One door leaf of a substation is hollow, and its fan blows the room's warm air out through that hollow. Dirt gathers there, so the leaf's inner side has an opening with a thin cover. A frame must hold this cover down.

Datum: the middle of the opening.

- The opening is 392 x 597 mm, upright; it must stay fully usable once frame and cover are off.
- The cover is flat steel sheet, 520 x 725 x 1.2 mm.
- Behind the leaf's sheet lies a backing plate with 24 M8 threads: at x = ±228 eight each, 94 mm apart from z = -329 to 329; and at z = ±329 also at x = ±48 and ±144.
- Press the cover down all round, so that fan air does not leak back into the room.
- Free field on the leaf: 588 mm wide, from z = -606 to 472.
- Warm, dusty air from the transformer room.
- 200 a year.

Bolt heads alone would pull a 1.2 mm cover down at 24 points and let it gape between them. The frame spreads their force. At 5 mm it is (5 / 1.2)³ = 72 times as stiff as the cover for the same width, and it bridges the 84 to 96 mm from bolt to bolt.

Its outside is the cover's, 520 x 725 mm, so no thin edge is left to catch a sleeve or bend. Its inside is the opening's, 392 x 597 mm. That makes bars 64 mm wide with the bolts near their middle, so both edges of each bar press.

The frame is one flat piece of S235, laser cut, with 3 mm corners and 9 mm holes for the M8 bolts. Cut in one piece it has no corner joints, where pressure would be lost. It weighs 0.143 m² x 5 mm x 7.85 = 5.6 kg, which one person can hold while starting the bolts. Powder coating protects it.

The model, in OpenSCAD:

```openscad
// Access frame.

$fn = 96;

ACCESS = [520, 725];
ACCESS_BAR = 64;
ACCESS_BOLTS = border(concat([-228], row(4, 96), [228]), row(8, 94));

t = 5;
hole = 9;
open_middle = true;

function row(count, pitch, middle = 0) =
    [for (k = [0 : count - 1]) middle + (k - (count - 1) / 2) * pitch];

function border(first, second) = [
    for (i = [0 : len(first) - 1], j = [0 : len(second) - 1])
        if (i == 0 || i == len(first) - 1 || j == 0 || j == len(second) - 1)
            [first[i], second[j]]
];

module pad(size, radius) {
    offset(r = radius)
        square([size.x - 2 * radius, size.y - 2 * radius], center = true);
}

rotate([90, 0, 0])
    translate([0, 0, -t])
        linear_extrude(height = t)
            difference() {
                pad(ACCESS, radius = 3);
                if (open_middle)
                    pad([for (size = ACCESS) size - 2 * ACCESS_BAR], radius = 3);
                for (spot = ACCESS_BOLTS)
                    translate(spot)
                        circle(d = hole);
            }
```
